One clamp on a test station has a hood to keep hands off its lever. The hood is a bent 2 mm steel sheet, 82 mm wide, open at both sides. Please close them: two equal plates for each machine, four a year.

Datum is the hood's outer edge where front and top would meet. From there the top runs 170 mm back and the front 192 mm down. The outside of the bend has a 14 mm radius.

- The rod and linkage move between the front and 83 mm back, down to the cylinder's top, 175 mm below datum.
- The lever's tip swings down to level and then reaches 166 mm back. Its underside is then 101 mm below datum, and the pad under it presses on a pallet's block at 113 mm. The station's scanner lets a cycle run only while the floor in front is clear.
- Blocks on passing pallets come as near as 145 mm behind the front, and as high as 113 mm below datum. Keep at least 5 mm off them.

It only has to stand a knock, and it should be easy to see.

Two depths are needed: low in front, where the linkage is, and high at the back, where pallets pass. So the plate has a step.

For the first 85 mm it reaches down 175 mm, to the cylinder's top, and hides rod and links. Behind that its lower edge rises to 104 mm below datum, 9 mm above the highest pallet block. It runs on to 170 mm, so the lever's tip stays covered when it is level. The pad under the tip still comes out 9 mm below the edge, as it must to press on the block. Fingers can get in there from below, and a deeper plate would hit the blocks, so the scanner and not the hood has to guard that gap. The inner corner of the step is a 15 mm slope.

The plate is flat 2 mm DC01, laser cut. It matches the hood's thickness, so the two weld together evenly. Its top front corner has the same 14 mm radius as the outside of the bend, and the weld follows one line. Hood and sides are powder coated orange together after welding.

CAD program (FreeCAD, mm):

```python
"""Guard side."""

import FreeCAD as App
import Part
from FreeCAD import Vector

BRACKET_TOP = 870
CLAMP_PLATE = (125, 100, 18)
CYLINDER = (77, 77, 95)
CYLINDER_Z = BRACKET_TOP + CLAMP_PLATE[2]
CYLINDER_TOP = CYLINDER_Z + CYLINDER[2]
GUARD_T = 2
GUARD_R = 12
GUARD_TOP = 1158
GUARD_DEPTH = 170
GUARD_STEP = (85, 1054)

step, low, foot = GUARD_STEP[0], GUARD_STEP[1] - GUARD_TOP, CYLINDER_TOP - GUARD_TOP
points = [(0, foot), (step, foot), (step, low - 15), (step + 15, low), (GUARD_DEPTH, low), (GUARD_DEPTH, 0), (0, 0)]
outline = Part.makePolygon([Vector(x, y, 0) for x, y in points + points[:1]])
part = Part.Face(outline).extrude(Vector(0, 0, GUARD_T))
corner = [e for e in part.Edges if e.CenterOfMass.distanceToPoint(Vector(0, 0, GUARD_T / 2)) < 0.001]
part = part.makeFillet(GUARD_R + GUARD_T, corner)

result = part
Part.show(result)
```
